Each leg of a rescue drone is a straight carbon tube, 8 mm across, with a rubber foot pushed on its lower end. Mud, or a catch on a rope, could pull the foot off. This part has to keep it on, and crews must be able to change the foot without glue.

- The foot ends upward in a soft neck: 9.6 mm outside, 7.8 mm bore before it is stretched over the tube, 9 mm long. The neck stands on a shoulder 10.4 mm across.
- Above the shoulder 120 mm of tube is free.
- The part comes down the tube from its upper end.
- Sea water, sun and knocks against stones.
- 4,000 a year.

Rubber holds best on a smooth tube when something hard squeezes it from outside, so the part is a ferrule. I mould it in PA6, which is tough enough for knocks and gives a little as it is pushed home.

The lower 12 mm is hollowed out for the neck, 9.45 mm at the mouth and 9.2 mm at the inner end. On the tube the neck's wall is about 0.88 mm thick and is left only 0.63 to 0.73 mm, a squeeze of 18 to 28 %. The neck is 9 mm long, so 3 mm remain for the rubber that is pushed along. A small chamfer starts the neck into the mouth.

Above, the bore closes to 8.1 mm and guides the sleeve on the tube, which is why it is 29 mm long. A bead 12.5 mm across at the lower end stiffens the mouth and gives fingers a hold. The bores taper one way, so a single core pin forms them.

The part in CadQuery (millimetres):

```python
"""Leg sleeve."""

import math
import cadquery as cq

LEG_D = 8
LEG_FIT = 0.1
LEG_DRAFT = 0.6
SLEEVE_D, SLEEVE_BEAD_D, SLEEVE_L = 11, 12.5, 29
FERRULE_BORE = 9.3
FERRULE_L = 12


def turned(corners):
    """A round piece from the (radius, z) corners of its half section."""
    return cq.Workplane("XZ").polyline(corners).close().revolve(360, (0, 0, 0), (0, 1, 0))


def post(diameter, tip_z, root_z, draft):
    """A round boss or core pin that has its diameter at its tip, and widens toward its root."""
    root = diameter / 2 + abs(root_z - tip_z) * math.tan(math.radians(draft))
    return turned([(0, tip_z), (diameter / 2, tip_z), (root, root_z), (0, root_z)])


sleeve = (
    turned([
        (0, 0),
        (SLEEVE_BEAD_D / 2, 0),
        (SLEEVE_BEAD_D / 2, 2),
        (SLEEVE_D / 2 + 0.25, 3.5),
        (SLEEVE_D / 2 - 0.05, SLEEVE_L),
        (0, SLEEVE_L),
    ])
    .faces(">Z").edges().fillet(0.4)
    .cut(post(LEG_D + LEG_FIT, SLEEVE_L, 0, LEG_DRAFT))
    .cut(post(FERRULE_BORE - 0.1, FERRULE_L, 0, LEG_DRAFT))
    .faces("<Z").edges(cq.selectors.RadiusNthSelector(0)).chamfer(0.3)
)

result = sleeve
```
